A 1.6 kg biped stands on one foot at a time on hard floors. This part is the plate under each foot.

Datum: the ankle axis.
- An ankle block stands on the plate, 10 mm wide and from 7.5 mm ahead to 12 mm behind. Its underside is 7 mm below the axis, with M2 threads 5 mm ahead and 8.5 mm behind.
- A heel pad, 23 x 31 mm, is centred 42.5 mm behind, with M2 threads 9 mm either side of its centre. A toe pad, 26 x 16 mm, is centred 16.5 mm ahead.
- The robot's weight, 16 N, acts up to 16.5 mm inward of the ankle and 25 to 45 mm behind it. Keep at least 10 mm of plate beyond it sideways.
- The legs are 81 mm apart, and the feet need 20 mm between them.
- The ankle axis may be 10 mm above the floor at most.
- The heel skims the floor at both ends of each swing and must not catch.

Ten a year.

Balance sets the width. The load comes 16.5 mm inward and wants 10 mm of reserve, so the half width must be at least 26.5 mm; the gap between the feet allows 30.5 mm. I take 28 mm, which gives 11.5 mm of reserve and a 25 mm gap.

Lengthwise the plate starts 28 mm ahead, just past the toe pad. It stays flat to 69 mm behind, 24 mm beyond the rearmost load. There a 7.5 mm lip turns up by 15 degrees, so the skimming heel slides instead of digging in.

The plate is 2 mm 5052 aluminium, cut by laser and bent once. If the foot stands on its long edge, 16 N works at 23 mm from the block. Over the block's 19.5 mm of length alone that is 28 MPa, against a yield near 190. The ankle then stands 9 mm high.

Four countersunk holes from below keep the screw heads off the floor, and the outer corners are rounded. There is also an 8 x 10 mm slot behind the block.

The part in CadQuery (millimetres):

```python
"""Sole. The origin is on the floor, 9 mm under the ankle axis; +Y points to the heel and +Z up."""

from math import cos, radians, sin
import cadquery as cq

CLEAR = {2: 2.2, 3: 3.2, 4: 4.3}                    # close clearance holes
SUNK_HEAD = {2: 4.48}                               # ISO 10642
SOLE_W, SOLE_T, SOLE_TOE, SOLE_HEEL = 56, 2, -28, 69
SOLE_LIP, SOLE_LIP_ANGLE, SOLE_R = 7.5, 15, 1.5
SOLE_SLOT_W, SOLE_SLOT = 8, (13, 23)
BEND_R = 2
LUG_SCREW_Y = (-5, 8.5)
CUSHIONS = {"toe": (27, 17, -16.5), "heel": (24, 32, 42.5)}   # width, length, middle of the cushions, which lie on the pads and are 1 larger each way
PAD_SCREW_Y = (-9, 9)                               # from the heel pad's middle; a shim of 0.5 under the pad stands the robot 1 degree further forward

SOLE_SCREW_Y = [*LUG_SCREW_Y, *(CUSHIONS["heel"][2] + y for y in PAD_SCREW_Y)]


def bend_point(radius, angle, along=0):
    """The point (y, z) at an angle round the heel bend, moved along the sheet from there."""
    a = radians(angle)
    return (
        SOLE_HEEL + radius * sin(a) + along * cos(a),
        BEND_R + SOLE_T - radius * cos(a) + along * sin(a),
    )


def sole_slot():
    return (
        cq.Workplane("XY")
        .center(0, sum(SOLE_SLOT) / 2)
        .rect(SOLE_SLOT_W, SOLE_SLOT[1] - SOLE_SLOT[0])
        .extrude(SOLE_T)
        .edges("|Z")
        .fillet(1)
    )


outer_r = BEND_R + SOLE_T
sole = (
    cq.Workplane("YZ")
    .moveTo(SOLE_TOE, 0)
    .lineTo(SOLE_HEEL, 0)
    .threePointArc(bend_point(outer_r, SOLE_LIP_ANGLE / 2), bend_point(outer_r, SOLE_LIP_ANGLE))
    .lineTo(*bend_point(outer_r, SOLE_LIP_ANGLE, SOLE_LIP))
    .lineTo(*bend_point(BEND_R, SOLE_LIP_ANGLE, SOLE_LIP))
    .lineTo(*bend_point(BEND_R, SOLE_LIP_ANGLE))
    .threePointArc(bend_point(BEND_R, SOLE_LIP_ANGLE / 2), (SOLE_HEEL, SOLE_T))
    .lineTo(SOLE_TOE, SOLE_T)
    .close()
    .extrude(SOLE_W / 2, both=True)
)
sole = sole.faces("<Y or >Y").edges("not |X").fillet(SOLE_R)
sole = sole.cut(sole_slot())

floor = cq.Plane(origin=(0, 0, 0), xDir=(-1, 0, 0), normal=(0, 0, -1))
sole = (
    sole.copyWorkplane(cq.Workplane(floor))
    .pushPoints([(0, y) for y in SOLE_SCREW_Y])
    .cskHole(CLEAR[2], SUNK_HEAD[2], 90)
)

result = sole
```
